This window closes the right tail lamp of an outdoor robot and spreads the light of an LED board behind it, in red. The robot's body is a 4 mm shell with its opening at these corners (mm right of the centre line, mm above ground): 168/119, 255/113, 272/226, 221/224, 168/174. In plan the skin there follows |x/304|^4.7 + |y/381|^4.7 = 1, so it curves away towards the flank. The board is 50 x 60 x 1.6 mm and upright, its face centred at x 209, y −346, z 166 and turned 24 degrees outward, with 3.2 mm holes 24 mm above and below its centre. Nothing else holds the board. Rain, sun and the odd scrape against a wall must not matter; 30 are needed a year.

The window has to seal an opening in a curved skin and carry its own lamp board. At 30 a year a mould isn't worth having, so it is printed solid in translucent red PETG, sanded and clear lacquered.

It goes in from behind. The face fills the opening with a 0.5 mm gap all round and lies 3 mm under the skin, so that a wall meets the shell first. A 2 mm flange, 5 mm wider than the opening, is bonded to the shell's inner side.

At the outer end the skin turns towards the flank. Cut straight along the robot, the flange would run out there into a long sliver, so it ends square to the wall instead. Near the top outer corner a second cut, at y −297, trims it a little more: the same lens, in clear, closes a headlamp, and with the square cut alone its flange would run into the floor of that lamp's housing. This leaves a lap of over 5 mm along the wall, and about 0.7 mm of air to that floor. A cut at x 272 instead would leave next to no air there, and it would stop the flange 0.6 mm past the opening. That laps the shell by only 1.3 mm along the wall, and a lens that sits 0.5 mm off in its gap would have next to nothing left to seal on.

Two 7.5 mm bosses run back to the board's face, square to it, and take 2.9 mm tapping screws in 2.3 mm holes. They hold the LEDs about 12 mm behind the lens, which lets the light spread.

The part in CadQuery (millimetres):

```python
"""Right tail lens."""

import math
import cadquery as cq

BOND = 0.15
BASE_ROWS = [(38, 38, 307, 384, 4.8), (113, 125, 305, 382, 4.8), (188, 212, 303, 380, 4.72), (263, 299, 301, 378, 4.56),
             (338, 386, 299, 376, 4.3), (348, 400, 298, 375, 4.25), (355, 413, 297, 372, 4.2), (361, 425, 296, 366, 4.15), (370, 437, 295, 356, 4.05),
             (385, 449, 291, 337, 3.9), (406, 458, 284, 308, 3.65), (430, 464, 274, 273, 3.3), (452, 467, 262, 237, 2.9), (469, 469, 249, 204, 2.5),
             (480, 480, 224, 184, 2.45), (492, 492, 194, 160, 2.4)]  # the nose repeats the tail
BASE_SPANS = ((0, 4), (4, 8), (8, 15))  # rows of the wall, the crease and the bonnet
BASE_WALL = 4
LENS_CORNERS = [(168, 119), (255, 113), (272, 226), (221, 224), (168, 174)]  # x, z
LENS_TRIM, LENS_TRIM_TURN = [(259.5, -329.5, 113), (274, -296, 226)], -32  # ends the lens's flange square to the wall
LENS_RECESS = 3
TRIM_R = 3.5  # corners of routed openings
PANEL_GAP, LAP = 0.5, 10  # gap round a let-in piece; twice the lap of this flange behind the shell
LAMP_AT = (209, -346, 166)
LAMP_TURN = 24
LAMP_HOLES = 48
TORSO_Z0 = 493


def oval(a, b, n, turn):
    """The point of a full oval (2 an ellipse, 6 nearly square) at that angle."""
    c, s = math.cos(turn), math.sin(turn)
    r = (abs(c) ** n + abs(s) ** n) ** (-1 / n)
    return a * r * c, b * r * s


def ring(points):
    return cq.Wire.assembleEdges([cq.Edge.makeSpline(points, periodic=True, parameters=list(range(len(points) + 1)))])


def sunk(grid, depth):
    """Rows of points, each moved so far into the surface that they span; the first and last row stay level."""
    out = []
    for i, row in enumerate(grid):
        below, above, moved = grid[max(i - 1, 0)], grid[min(i + 1, len(grid) - 1)], []
        for k, p in enumerate(row):
            before, after = row[k - 1], row[(k + 1) % len(row)]
            along, rise = (sum((v.normalized() for v in (p - a, b - p) if v.Length), cq.Vector()) for a, b in ((before, after), (below[k], above[k])))
            normal = along.cross(rise).normalized()
            if i in (0, len(grid) - 1):
                normal = cq.Vector(normal.x, normal.y, 0) * (1 / (normal.x**2 + normal.y**2))
            moved.append(p - normal * depth)
        out.append(moved)
    return out


def prism(corners, radius, grow=0.0, y0=-500, y1=-290):
    """An outline in x and z, drawn out along y."""
    return (
        cq.Workplane("XZ", origin=(0, y1, 0))
        .polyline(corners).close()
        .offset2D(grow, "intersection")
        .extrude(y1 - y0)
        .edges("|Y").fillet(radius + grow)
    )


def base_body(depth=0.0):
    """The base's skin, or the surface that lies so deep under it."""
    turns = [math.tau * (k / 64 + 0.25) for k in range(64)]
    grid = [[cq.Vector(*oval(a, b, n, t), z + (flank - z) * abs(math.cos(t)) ** 3) for t in turns] for z, flank, a, b, n in BASE_ROWS]
    rings = [ring(row) for row in sunk(grid, depth)]
    wall, crease, bonnet = (cq.Solid.makeLoft(rings[first:last + 1]).Faces()[0] for first, last in BASE_SPANS)
    floor, top = cq.Face.makeFromWires(rings[0]), cq.Face.makeFromWires(rings[-1])
    shell = cq.Shell.makeShell([floor, wall, crease, bonnet, top])
    return cq.Workplane(obj=cq.Solid.makeSolid(shell).fix())


def inlay(face, flange, thick=2.5, recess=0.0):
    """Fills an opening of the tail, with a flange that is bonded behind the shell."""
    return (
        base_body(recess).intersect(face)
        .union(base_body(BASE_WALL + BOND).intersect(flange))
        .cut(base_body(BASE_WALL + BOND + thick))
    )


def make_right_lens():
    lens = inlay(prism(LENS_CORNERS, TRIM_R, -PANEL_GAP), prism(LENS_CORNERS, TRIM_R, LAP / 2), 2, LENS_RECESS)

    low, high = (cq.Vector(*p) for p in LENS_TRIM)
    turn = math.radians(LENS_TRIM_TURN)
    across = cq.Vector(math.cos(turn), math.sin(turn), 0)
    trim = cq.Workplane(cq.Plane(origin=low, normal=(high - low).cross(across))).rect(1000, 1000).extrude(-500)
    lens = lens.intersect(trim)

    room = cq.Workplane("XY").box(high.x + 2, 200, TORSO_Z0, centered=False).translate((0, high.y - 201, 0))
    lens = lens.intersect(room)  # keeps the flange off the floor of a headlamp's housing

    # The face of a tail lamp's board; z points at the lens.
    lamp = cq.Plane(cq.Location(LAMP_AT, (0, 0, 1), LAMP_TURN) * cq.Location((0, 0, 0), (1, 0, 0), 90))
    spots = [(0, -LAMP_HOLES / 2), (0, LAMP_HOLES / 2)]
    feet = cq.Workplane(lamp).pushPoints(spots).circle(7.5 / 2).extrude(40)
    holes = cq.Workplane(lamp).pushPoints(spots).circle(2.3 / 2).extrude(9.5)
    return lens.union(feet.intersect(base_body(BASE_WALL))).cut(holes)


result = make_right_lens()
```
